The moving half of a drone arm's fold carries the arm tube and the sleeve that locks it. From the 6 mm fold pin, x runs outward. A fixed tongue, 12 mm wide with a 0.5 mm washer on each side, reaches x = 24 and has a flat top 9 mm above the pin, on which this piece must stop at 0° and 90°. The sleeve has an M26 x 1.5 thread, covers x = 9 to 41 when locked, and must back off 15 mm against a 24 mm circlip. Its bore is 28.1 mm, then tapers from 28 mm at x = 17 to 26.06 mm at x = 25.5; it must wedge on the tongue's like taper, from x = 17 to 24, and stay clear of this piece there. A 5 x 12 spring plunger rises just behind it. The tube starts at x = 76, is octagonal inside, 22 mm across flats, and takes a 3 mm cross pin at x = 90. Rotor lift is 141 N at x = 344.5, so, with the sleeve bearing on the tongue at x = 20.5, the pin carries about 2,230 N. It works wet and greased; 240 are needed yearly.

Thread, neck and groove are round and must run true, so the piece is turned from 7075 and then milled for slot, ears and octagon.

The slot is 13.3 mm wide, which gives the tongue and washers 0.3 mm of play. A web bridges it above. The web's underside and its inner end both lie 9 mm from the pin, so they land on the tongue's top at 0° and 90°. The thread runs from x = 28 to 56, enough for the sleeve's 15 mm of travel.

The slotted neck is the weak section: 2,230 N × 24.5 mm = 55 N·m on about 465 mm³, or 118 MPa. The pin hole is 6.03 mm, a slip fit for retaining compound, because a press fit would keep wet 7075 in tension and invite cracks.

The outer spigot is 21.8 mm across flats and 28 mm long. A 15 mm bore lightens it.

CAD program (FreeCAD, mm):

```python
"""Hinge fork. The folding half; the web over its slot lands on the tongue at both ends of the travel."""

import math

import FreeCAD as App
import Part
from FreeCAD import Vector

FOLD_R = 200
FOLD_PIN = 6
KNUCKLE_D = 28
TONGUE_W = 12
TONGUE_TOP = 9
WASHER_T = 0.5
CONE_FROM, CONE_TO, CONE_D, CONE_DRAW, SLOT_END, EAR_R = 17, 24, 26.4, 1.5, 28.5, 13  # from the fold pin
LOCK_THREAD = 26
THREAD_FROM = 28
THREAD_TO = 56
RELIEF_D = 23.6
HINGE_PLAY = 0.3
CATCH_X = 43.2
CATCH_Z = 11.5
CATCH_D = 5
CATCH_L = 12
TUBE_PIN_R, TUBE_PIN_D = 290, 3
CLIP_GROOVE, CLIP_T = 22.9, 1.2  # circlip DIN 471, 24
NECK_D = 24
WEB_FROM = TONGUE_TOP
TUBE_IN = 276
ARM_AF = 25
ARM_WALL = 1.5
ARM_SPIGOT = 28
X, Y, Z = Vector(1, 0, 0), Vector(0, 1, 0), Vector(0, 0, 1)


def rod(at, along, d, length):
    return Part.makeCylinder(d / 2, length, Vector(*at), along)


def block(x, y, z):
    return Part.makeBox(x[1] - x[0], y[1] - y[0], z[1] - z[0], Vector(x[0], y[0], z[0]))


def outline(points):
    return Part.Face(Part.makePolygon(points + points[:1]))


def turned(profile):
    """Revolves a profile of (diameter, place along the axis)."""
    points = [Vector(at, 0, -d / 2) for d, at in profile]
    return outline(points).revolve(Vector(0, 0, 0), X, 360)


SPIGOT_FROM = TUBE_IN - FOLD_R
FORK_END, FORK_SLOT = SPIGOT_FROM + ARM_SPIGOT, TONGUE_W + 2 * WASHER_T + HINGE_PLAY
CONE_END_D = CONE_D - CONE_DRAW * (KNUCKLE_D - CONE_D) / (CONE_TO - CONE_FROM)
FORK_CONE = [(KNUCKLE_D, CONE_FROM - CONE_DRAW), (CONE_END_D, CONE_TO)]
FORK_BORE = (15, 54)
FORK_PIN_HOLE = FOLD_PIN + 0.03  # a slip fit with retaining compound: a press fit would crack 7075 in the wet

fork = turned([(0, -EAR_R), (KNUCKLE_D, -EAR_R), *FORK_CONE, (RELIEF_D, CONE_TO), (RELIEF_D, THREAD_FROM), (LOCK_THREAD, THREAD_FROM),
               (LOCK_THREAD, THREAD_TO - 1), (NECK_D, THREAD_TO), (CLIP_GROOVE, THREAD_TO), (CLIP_GROOVE, THREAD_TO + CLIP_T + 0.1), (NECK_D, THREAD_TO + CLIP_T + 0.1), (NECK_D, FORK_END), (0, FORK_END)])

corner_r = (ARM_AF / 2 - ARM_WALL - 0.1) / math.cos(math.pi / 8)
angles = [math.radians(22.5 + 45 * i) for i in range(8)]
octagon = outline([Vector(SPIGOT_FROM, corner_r * math.cos(a), corner_r * math.sin(a)) for a in angles])
spigot = octagon.extrude(X * ARM_SPIGOT)
fork = fork.cut(rod((SPIGOT_FROM, 0, 0), X, 2 * NECK_D, ARM_SPIGOT).cut(spigot))

slot = block((SLOT_END - 60, SLOT_END), (-FORK_SLOT / 2, FORK_SLOT / 2), (TONGUE_TOP - KNUCKLE_D, TONGUE_TOP))
slot = slot.makeFillet(4, [e for e in slot.Edges if e.BoundBox.ZLength > 1])
fork = fork.cut(slot)
fork = fork.cut(block((-EAR_R, WEB_FROM), (-KNUCKLE_D, KNUCKLE_D), (TONGUE_TOP, KNUCKLE_D)))

ear_end = block((-KNUCKLE_D, 0), (-KNUCKLE_D, KNUCKLE_D), (-KNUCKLE_D / 2 - 1, KNUCKLE_D / 2 + 1))
ear_end = ear_end.cut(rod((0, -KNUCKLE_D, 0), Y, 2 * (EAR_R - 0.3), 2 * KNUCKLE_D))
fork = fork.cut(ear_end)

fork = fork.cut(rod((FORK_END, 0, 0), -X, *FORK_BORE))
fork = fork.cut(rod((CATCH_X, 0, CATCH_Z - CATCH_L), Z, CATCH_D + 0.05, LOCK_THREAD))
fork = fork.cut(rod((TUBE_PIN_R - FOLD_R, -NECK_D / 2, 0), Y, TUBE_PIN_D + 0.1, NECK_D))
fork = fork.cut(rod((0, -KNUCKLE_D / 2, 0), Y, FORK_PIN_HOLE, KNUCKLE_D))

result = fork
Part.show(result)
```
